Torque from a lock's key reaches the cable lever through this coupling. When the lock is forced, the coupling is pulled down 1.5 mm and must let the core go.

Position x is in mm along the lock's axis from the lever's outer face:

- Core: collar 11.8 across, x 9.1 to 12.9, with a recess underneath, about 3.2 wide and open down to radius 4.85.
- Lever: two flat guides 17.5 apart, left and right; the space between them has a radius of 11.25 about a point 0.75 below the axis; floor at x 9.0.
- Housing: face at x 12.9.
- Catch: a standing peg below the axis, radius 7.05 to 9.05, 3.2 wide, reaching in to x 11.2. It holds the coupling up, and draws it down.
- The coupling turns ±45° with the lever, past the peg.
- Load 2 N m; greased.
- 200,000 a year.

A ring round the collar can do all three jobs: drive, slide and follow the peg. It is 3.5 mm thick, die cast in zinc and tumbled, with every feature along one draw.

Its tooth points inward to radius 5.1, so 0.8 mm engages. At 2 N m it bears 364 / (0.8 × 3.5) = 130 MPa. The 1.5 mm pull takes it well clear. Its flanks lean only 3°, too steep for the key's torque to drive it out.

Two flats, 17.4 mm apart, pass the torque to the guides and let the ring slide between them. The hole is long in the same direction, so the collar stays free through the whole pull.

An arc groove, 1.9 mm deep, takes the peg. It runs 62° each way: 45° of swing, 13° for half the peg, and some spare. Because the groove is concentric with the lock, the peg keeps the tooth engaged at every angle of the lever.

CAD program (OpenSCAD, mm):

```openscad
// Slide.

$fn = 96;

CORE_DRAFT = 0.6;
SMALL_EDGE = 0.3;
EDGE = 0.5;
PLAY = 0.1;
FIT = 0.1;  // the whole play of each fit that centres the core or guides the key
SWING = 45;  // of the lever, each way
REAR_X = 12.9;
FLOOR_X = 7.2;
FLOOR_T = 1.8;
DOG_R = 5.9;
CORE_R = 6.5;
LIFT = 1.5;
PEG_R = [7.05, 9.05];
SLIDE_R = 10.2;
SLIDE_W = 17.4;
TOOTH_R = 5.1;
TOOTH_W = 3;
TOOTH_FLANK = 3;  // too steep for the key's torque to drive it out
GROOVE_DEPTH = 1.9;
GROOVE_ANGLE = SWING + 17;
DOG_X = FLOOR_X + FLOOR_T + PLAY;
SLIDE_X = DOG_X + PLAY;
SLIDE_END_X = REAR_X - 2 * PLAY;

length = SLIDE_END_X - SLIDE_X;
eps = 0.01;

function slope(angle) = tan(angle);

// A part of a ring under the axis, to the same angle each way.
module sector(inner, outer, angle, steps = 60) {
    arc = [for (i = [0:steps]) angle * (2 * i / steps - 1)];
    polygon(concat(
        [for (a = arc) outer * [sin(a), -cos(a)]],
        [for (a = arc) inner * [-sin(a), -cos(a)]]
    ));
}

// A blunt tooth under the axis that points at it, from the radius tip to the radius base.
module wedge(tip, flat, flank, base) {
    half = flat / 2 + (base - tip) * slope(flank);
    polygon([[flat / 2, -tip], [-flat / 2, -tip], [-half, -base], [half, -base]]);
}

// A thin section at a height above the front face, to be hulled with others.
module slice(height, inset) {
    translate([0, 0, height])
        linear_extrude(eps)
            offset(delta = -inset)
                children();
}

// The slide's tooth; its tip is an arc about the axis.
module dog(tip, width, length) {
    difference() {
        hull() {
            slice(0, 0)
                wedge(TOOTH_R - 1, width, TOOTH_FLANK, CORE_R);
            slice(length - eps, length * slope(CORE_DRAFT))
                wedge(TOOTH_R - 1, width, TOOTH_FLANK, CORE_R);
        }
        translate([0, 0, -eps])
            cylinder(
                h = length + 2 * eps,
                r1 = tip - eps * slope(CORE_DRAFT),
                r2 = tip + (length + eps) * slope(CORE_DRAFT)
            );
    }
}

module outline() {
    offset(r = 1) offset(delta = -1)
        intersection() {
            circle(SLIDE_R, $fn = 192);
            square([SLIDE_W, 3 * SLIDE_R], center = true);
        }
}

// drafted like the lever's guides and the core's collar, so that the small ends enter first
module body(steps = 12) {
    // inset of the centre of the front edge's rounding
    centre = (length - EDGE) * slope(CORE_DRAFT) + EDGE / cos(CORE_DRAFT);
    hull() {
        slice(length - eps, 0) outline();
        for (i = [0:steps]) {
            a = CORE_DRAFT + (90 - CORE_DRAFT) * i / steps;
            slice(EDGE - EDGE * sin(a), centre - EDGE * cos(a)) outline();
        }
    }
}

// long hole round the core's collar
module hole() {
    r = DOG_R + FIT / 2;
    hull()
        for (side = [-1, 1])
            translate([0, LIFT / 2 + side * (LIFT / 2 + 2 * PLAY), -eps])
                cylinder(
                    h = length + 2 * eps,
                    r1 = r - (length + eps) * slope(CORE_DRAFT),
                    r2 = r + eps * slope(CORE_DRAFT)
                );
}

// passes along the catch's peg as the lever swings
module groove() {
    translate([0, 0, length - GROOVE_DEPTH])
        linear_extrude(GROOVE_DEPTH + eps)
            offset(r = SMALL_EDGE) offset(delta = -SMALL_EDGE)
                sector(PEG_R[0] - PLAY, PEG_R[1] + PLAY / 2, GROOVE_ANGLE);
}

module slide() {
    difference() {
        union() {
            difference() {
                body();
                hole();
            }
            dog(TOOTH_R, TOOTH_W + 2 * length * slope(CORE_DRAFT), length);
        }
        groove();
    }
}

translate([SLIDE_X, 0, 0])
    rotate([90, 0, 90])
        slide();
```
